- Carries a 40 mm servo motor (0.37 kg, 0.48 N m) under a strain wave gear in a robot's column.
- Heights count from the motor's face. Its four M4 screws, on 46 mm at 45° and every 90°, reach 7 mm in.
- A centring ring enters from below: collar 36 x 2.5 mm, body 34.49 up to 14.5, O-ring at 7.
- The wave generator, 33.8 mm across, comes up with the motor, last of all.
- Fixed gear ring: 50 mm outside, 6 thick, lower face at 19, O-ring 38 x 1. Six M3 x 20 screws on 44 mm, from 0°, pass it from below and need 6 mm of thread beyond.
- A cable bracket (90°, M2.5 at 4 and 11) and a hose clip (270°, M2.5 at 3.5) seat 26.5 mm from the axis.
- Room: 72 mm bore, shared with wires. Grease inside. 15 to 35 °C, 300 a year.

The motor goes in last with the wave generator already on its shaft, so the adapter is a sleeve with a clear bore. At 34.5 mm it passes the 33.8 mm generator, and the centring ring fills it afterwards. A tapered lead-in, 0.35 mm wide, spares that ring's O-ring.

At the top a 50 mm seat, 2.5 deep, centres the gear ring. A step 0.75 deep squeezes the 1 mm O-ring by a quarter.

The gear's screws start from the motor's side. I sink their heads 11 mm: 8 mm of adapter and 6 of gear ring then leave the 6 mm of thread that a 20 mm screw must have. The motor's threads are 8.5 deep and stand about 1 mm clear of the nearest head holes.

An outside of 54 mm leaves 2 mm of wall beyond those holes and 9 mm for the wires. Two flats, 15 mm high, seat the bracket and the clip. Nearly everything is round, so I turn it from aluminium bar, then drill and tap it.

CAD program (build123d, mm):

```python
"""Motor adapter."""

import math
from build123d import *

HANGING = (Align.CENTER, Align.CENTER, Align.MAX)
FLIP = Rot(0, 180, 0)


def polar(r, angle, about=(0, 0)):
    return about[0] + r * math.cos(math.radians(angle)), about[1] + r * math.sin(math.radians(angle))


def circle_of(d, count, start=0, about=(0, 0)):
    return [polar(d / 2, start + 360 * k / count, about) for k in range(count)]


def shifted(points, du=0, dv=0):
    return [(u + du, v + dv) for u, v in points]


def from_below(z, points):
    return [Pos(x, y, z) * FLIP for x, y in points]


def from_front(y, points):
    return [Pos(x, y, z) * Rot(90, 0, 0) for x, z in points]


def from_back(y, points):
    return [Pos(x, y, z) * Rot(-90, 0, 0) for x, z in points]


UNC4, UNF_QUARTER, G_QUARTER = 2.845, 6.35, 13.157  # 4-40 UNC, 1/4-28 UNF and G1/4
PITCH = {2: 0.4, 2.5: 0.45, UNC4: 0.635, 3: 0.5, 4: 0.7, 5: 0.8, 6: 1, UNF_QUARTER: 0.907, G_QUARTER: 1.337}
CLEAR = {2: 2.4, 2.5: 2.9, UNC4: 3.2, 3: 3.4, 4: 4.5, 5: 5.5, 6: 6.6}
HEAD_ROOM = {3: 6, 4: 8, 5: 9.5, 6: 11}
EDGE = 0.3  # broken edge and lead-in of turned pieces
DRILL_POINT = 0.3  # length of a 118 degree point, in drill diameters
MOTOR_SHAFT_L = 25
MOTOR_BOLT_CIRCLE = 46
MOTOR_SCREWS = circle_of(MOTOR_BOLT_CIRCLE, 4, 45)
SHAFT_Z = 356
SEAL_SEAT_H = 0.75
SEAL_LEAD_W, SEAL_LEAD_L = 0.35, 0.9  # lead-in that an O-ring slides over
SPLINE_D, SPLINE_T, SPLINE_TOP, CUP_ROOM_D = 50, 6, SHAFT_Z - 18.5, 38
SPLINE_SEAL_SEAT_D = CUP_ROOM_D + 2  # for an O-ring 38 x 1 on each face of the circular spline
SPLINE_SCREWS = circle_of(44, 6)
HOUSING_D = 54
HOUSING_FLAT_R = 26.5
SPLINE_PILOT = 2.5
REACH_MOTOR_Z, ADAPTER_SINK, ADAPTER_BORE, PILOT_RING_D, PILOT_RING_T = SPLINE_TOP - MOTOR_SHAFT_L, 11, 34.5, 36, 2.5
MOUNT_W = 7
STAY_TOP = REACH_MOTOR_Z + 14.5
STAY_SCREWS, ADAPTER_FLAT_H = [(0, STAY_TOP - 3.5), (0, STAY_TOP - 10.5)], STAY_TOP + 0.5 - REACH_MOTOR_Z
ADAPTER_MOUNT = from_front(-HOUSING_FLAT_R, [(0, MOUNT_W / 2)])[0]


def turned_outline(z, outside, inside=None, edge=EDGE):
    """Corners (r, height above z) of a half section. outside, inside: steps (diameter, top) upward from z. Square outer corners are broken."""
    def side(steps):
        starts = [z] + [top for _, top in steps]
        return [(d / 2, h - z) for (d, top), start in zip(steps, starts) for h in (start, top)]

    corners, broken = side(outside) + side(inside or [(0, outside[-1][1])])[::-1], []
    for a, b, c in zip(corners[-1:] + corners, corners, corners[1:] + corners[:1]):
        convex = (b[0] - a[0]) * (c[1] - b[1]) > (b[1] - a[1]) * (c[0] - b[0])
        if edge and convex and b[0] and min(math.dist(a, b), math.dist(b, c)) > 3 * edge:
            broken += [tuple(q + (p - q) * edge / math.dist(n, b) for p, q in zip(n, b)) for n in (a, c)]
        else:
            broken.append(b)
    return broken


def half_section(corners):
    return Face(Wire.make_polygon([(r, 0, z) for r, z in corners]))


def turned(z, outside, inside=None, edge=EDGE):
    return half_section(turned_outline(z, outside, inside, edge))


def drill(places, d, depth):
    with Locations(*places):
        Cylinder(d / 2, depth, align=HANGING, mode=Mode.SUBTRACT)


def blind(places, d, depth):
    """A drilled hole that ends in the drill's point."""
    with Locations(*places):
        add(Solid.revolve(half_section([(0, 0), (d / 2, 0), (d / 2, -depth), (0, -depth - DRILL_POINT * d)]), 360, Axis.Z), mode=Mode.SUBTRACT)


def core_d(m):
    return round(20 * (m - PITCH[m])) / 20 if m < 4 else round(m - PITCH[m], 1)


def tap(places, m, depth):
    """A blind thread, with its core hole three pitches deeper."""
    drill(places, m, depth)
    blind(places, core_d(m), depth + 3 * PITCH[m])


def counterbore(places, m, sink, depth):
    drill(places, CLEAR[m], depth)
    drill(places, HEAD_ROOM[m], sink)


z, seat, r = REACH_MOTOR_Z, SPLINE_TOP - SPLINE_T, ADAPTER_BORE / 2
with BuildPart() as adapter:
    revolve(turned(z, [(HOUSING_D, seat + SPLINE_PILOT)], [(PILOT_RING_D + 0.2, z + PILOT_RING_T), (ADAPTER_BORE, seat - SEAL_SEAT_H), (SPLINE_SEAL_SEAT_D, seat), (SPLINE_D, seat + SPLINE_PILOT)]))
    revolve(Pos(0, 0, PILOT_RING_T) * half_section([(r - SEAL_LEAD_W, 0), (r + SEAL_LEAD_W, 0), (r - SEAL_LEAD_W, 2 * SEAL_LEAD_L)]), mode=Mode.SUBTRACT)
    counterbore(from_below(0, SPLINE_SCREWS), 3, ADAPTER_SINK, seat - z)
    tap(from_below(0, MOTOR_SCREWS), 4, 8.5)
    with PolarLocations(HOUSING_FLAT_R, 2, 90):  # flats for the cable stay and the hose's tie
        Box(2, HOUSING_D, ADAPTER_FLAT_H, align=(Align.MIN, Align.CENTER, Align.MIN), mode=Mode.SUBTRACT)
    tap(from_back(HOUSING_FLAT_R, shifted(STAY_SCREWS, 0, -z)) + [ADAPTER_MOUNT], 2.5, 5)

result = adapter.part
```
